- Bar that carries two swinging mower blades under a vertical crankshaft. 500 a year.
- Datum: crankshaft axis, at the hub's flat lower face.
- Hub: 50 mm diameter. A 3/8 inch screw on the axis clamps the bar up against it.
- Drive: two 6 mm steel dowels stand 6 mm out of the hub, 37.5 mm apart, on a line square to the bar. Their distance may vary by a few tenths.
- Blades: each hangs on a clamped pivot sleeve, 115 mm either side of the axis. The sleeve's 17.9 mm spigot is 5 mm long. The blade, 4.76 mm thick, runs 0.3 mm under the bar.
- Speed 2,800 rpm; torque 13 N m, with shocks from stones.
- Pull at each pivot: about 7 kN outward.
- Balance matters. Wet grass and grit.

A flat bar of 6.35 mm S355 takes the pull in tension and bending. The ends are 48 mm wide with an 18 mm hole, so 7,000 / (30 × 6.35) gives 37 MPa. The blades pull 5.9 mm below the bar's mid-plane, and 7,000 × 5.9 / (30 × 6.35² / 6) adds 205 MPa of bending. Together that is 242 MPa on the underside, against a yield of 355 MPa: it holds, with a factor of 1.47. The middle widens to 86 mm, where the screw and dowel holes lie and the blows arrive.

The plate is thicker than the spigots and dowels are long, so neither stands proud and both joints clamp face to face.

One dowel hole is a close 6.03 mm and sets the bar's position. The other is a slot, 7 × 6.05 mm, pointing at the first. It takes up the scatter in dowel distance but still drives. At 13 N m each dowel carries 13 / 0.0375 = 347 N.

The outline is laser-cut. Dowel hole, slot and blade seats are then finished in one set-up on the mill, so that both blades run at the same radius. The bar is balanced with its pair of blades.

The model, in build123d:

```python
"""Blade carrier. Origin on the crankshaft's axis at the bar's underside, z up; the hub's face, the brief's datum, is at z = LINK."""

import math
from itertools import pairwise
from build123d import *

LINK = 6.35
CLEAR = {3: 3.4, 4: 4.5, 5: 5.5, 6: 6.6, 8: 9, 10: 11, 12: 13}
SIDES = (1, -1)  # left, right
BLADE_PIVOT = 115
SPIGOT_HOLE = 18
DOWEL_D = 6
DOWEL_PCD = 37.5
DOWEL_SLIP = 0.03
DOWEL_SLOT_L, DOWEL_SLOT_W = 7, 6.05  # the second dowel's slot in the carrier points at the first, and takes up the scatter of their distance
DOWELS = [(0, side * DOWEL_PCD / 2) for side in SIDES]


def tangents(circles):
    """For circles (x, y, r), listed anticlockwise: the angle at which a band round them leaves each for the next."""
    return [math.atan2(b[1] - a[1], b[0] - a[0]) - math.acos((a[2] - b[2]) / math.dist(a[:2], b[:2])) for a, b in pairwise([*circles, circles[0]])]


def band(circles, offset=0):
    """The face inside a band drawn tight round circles (x, y, r), listed anticlockwise."""
    leaves, edges = tangents(circles), []
    on = lambda c, a: Vector(c[0] + (c[2] + offset) * math.cos(a), c[1] + (c[2] + offset) * math.sin(a))
    for k, circle in enumerate(circles):
        start, wrap = leaves[k - 1], (leaves[k] - leaves[k - 1]) % math.tau
        edges.append(Edge.make_three_point_arc(on(circle, start), on(circle, start + wrap / 2), on(circle, leaves[k])))
        edges.append(Edge.make_line(on(circle, leaves[k]), on(circles[(k + 1) % len(circles)], leaves[k])))
    return Face(Wire(edges))


with BuildPart() as bar:
    with BuildSketch():
        add(band([(-BLADE_PIVOT, 0, 24), (0, -1, 42), (BLADE_PIVOT, 0, 24), (0, 1, 42)]))
        Circle(CLEAR[10] / 2, mode=Mode.SUBTRACT)
        with Locations(DOWELS[0]):
            Circle((DOWEL_D + DOWEL_SLIP) / 2, mode=Mode.SUBTRACT)
        with Locations(DOWELS[1]):
            SlotOverall(DOWEL_SLOT_L, DOWEL_SLOT_W, rotation=90, mode=Mode.SUBTRACT)
        with GridLocations(2 * BLADE_PIVOT, 0, 2, 1):
            Circle(SPIGOT_HOLE / 2, mode=Mode.SUBTRACT)
    extrude(amount=LINK)

result = bar.part
```
